The moving measuring spindle of a 75 to 100 mm micrometer is yours; 4,000 a year. Distances run back from its measuring face, with the tool closed at 75 mm. Opening to 100 mm brings every fixed part 25 mm nearer to the face.

- Front: a carbide blank 1 mm thick, with a pilot 1.5 mm across and 0.8 mm long. The finished end is 6.35 mm across, to take clip-on caps.
- Guide bush, bore 6.38: 32 to 45.5.
- Lock clamp, bore 6.38: 46 to 49.
- Fixed nut, M7 x 0.5: 78.5 to 92.5, with a 7.2 mm bore ahead of it.
- Thimble, which travels with the spindle: inner taper 1:5, 7.6 mm across at 94.5 and narrowing to its rear end at 100.5. An M4 stud, 7 mm long from that end, draws it on.

Allow 0.5 mm of travel below 75 mm. The spindle goes in from behind, through the nut. It carries 15 N axially and must keep its accuracy for 250,000 measurements among grit.

Grit and 250,000 measurements call for hard running surfaces, so the spindle is O1 tool steel, induction-hardened on the plain part and screw, then ground. The carbide is brazed on first and ground with the steel. A 1.6 mm hole takes its pilot. The steel next to the braze and the cone stay soft.

From the measuring face, the 6.35 mm plain part runs to 51 mm. The screw then stays behind the lock clamp even 0.5 mm below 75 mm. The M7 x 0.5 screw runs from 51 to 93 mm and so fills the nut at both ends of the travel. Its root is about 6.39 mm, so the plain part passes through the nut, and the grinding wheel can run out over it.

A 6.2 mm groove gives the wheel room at the rear. Then the cone falls from 7.6 to 6.6 mm over 5 mm and ends 1 mm inside the thimble, so that the stud pulls the thimble tight before anything bottoms. The rear end is drilled for the M4 thread.

The part in CadQuery (millimetres):

```python
"""Spindle. X runs to the rear from the steel's front end, which lies 1 mm behind the measuring face: add 1 for distances from that face."""

import cadquery as cq

ROD_L = 75
READING = 6
FACE_D, TIP_T = 6.35, 1
PILOT_HOLE = (1.6, 1)
SCREW_D = 7
MOUTH = 0.2
HEAD_X = 107
HEAD_L = 13.5
RING_L = 4
ZERO_X = 3.5
THIMBLE_L = 47.5
THIMBLE_DEPTH = 40
SCREW_L, RUN_OUT = 42, (1.5, 6.2)  # width and diameter of the groove behind the screw
TAPER_D, TAPER, DRAW = 7.6, 1 / 5, 1  # the cone is the spindle's largest diameter, and ends so far inside the thimble, which draws on freely
STUD_D = 4
STUD_PITCH = 0.7
STUD_L = 7
GAP = ROD_L + READING
RING_X = HEAD_X + HEAD_L
SLEEVE_X = RING_X + RING_L
THIMBLE_X = SLEEVE_X + ZERO_X + READING
STEM_X = THIMBLE_X + THIMBLE_L
SPINDLE_L = STEM_X - DRAW - GAP - TIP_T
SCREW_END = THIMBLE_X + THIMBLE_DEPTH - GAP - TIP_T
TAPER_X = SCREW_END + RUN_OUT[0]
SCREW_X = SCREW_END - SCREW_L


def band(x0, x1, d, front=0, rear=0):
    """One diameter of a profile, with a chamfer at either end."""
    r = d / 2
    return ([(x0, r - front)] if front else []) + [(x0 + abs(front), r), (x1 - abs(rear), r)] + ([(x1, r - rear)] if rear else [])


def section(outside, inside):
    """The half section between an outer and an inner profile."""
    return cq.Workplane("XY").polyline(inside + outside[::-1]).close()


def tapped(end, d, pitch, screw_l):
    """The profile of a blind tapped hole that opens at x = end."""
    thread = end - screw_l - 1.5 * pitch
    floor, core = thread - 1.6 * pitch, (d - pitch) / 2
    return [(floor - 0.6 * core, 0), (floor, core), (thread, core), (thread, d / 2), (end, d / 2)]


def pilot_hole(end, way):
    """The profile of the hole for a tip's pilot, from its floor to its mouth at x = end."""
    r, floor = PILOT_HOLE[0] / 2, end - way * PILOT_HOLE[1]
    return [(floor, 0), (floor, r), (end - way * MOUTH, r), (end, r + MOUTH)]


SPINDLE_CONE = [(TAPER_X, TAPER_D / 2), (SPINDLE_L, (TAPER_D - TAPER * (SPINDLE_L - TAPER_X)) / 2)]
SPINDLE = band(0, SCREW_X, FACE_D) + band(SCREW_X, SCREW_END, SCREW_D, (SCREW_D - FACE_D) / 2)[1:] + band(SCREW_END, TAPER_X, RUN_OUT[1]) + SPINDLE_CONE
SPINDLE_HOLE = tapped(SPINDLE_L, STUD_D, STUD_PITCH, STUD_L - DRAW)

result = section(SPINDLE, pilot_hole(0, -1)[::-1] + SPINDLE_HOLE).revolve(360, (0, 0, 0), (1, 0, 0))
```
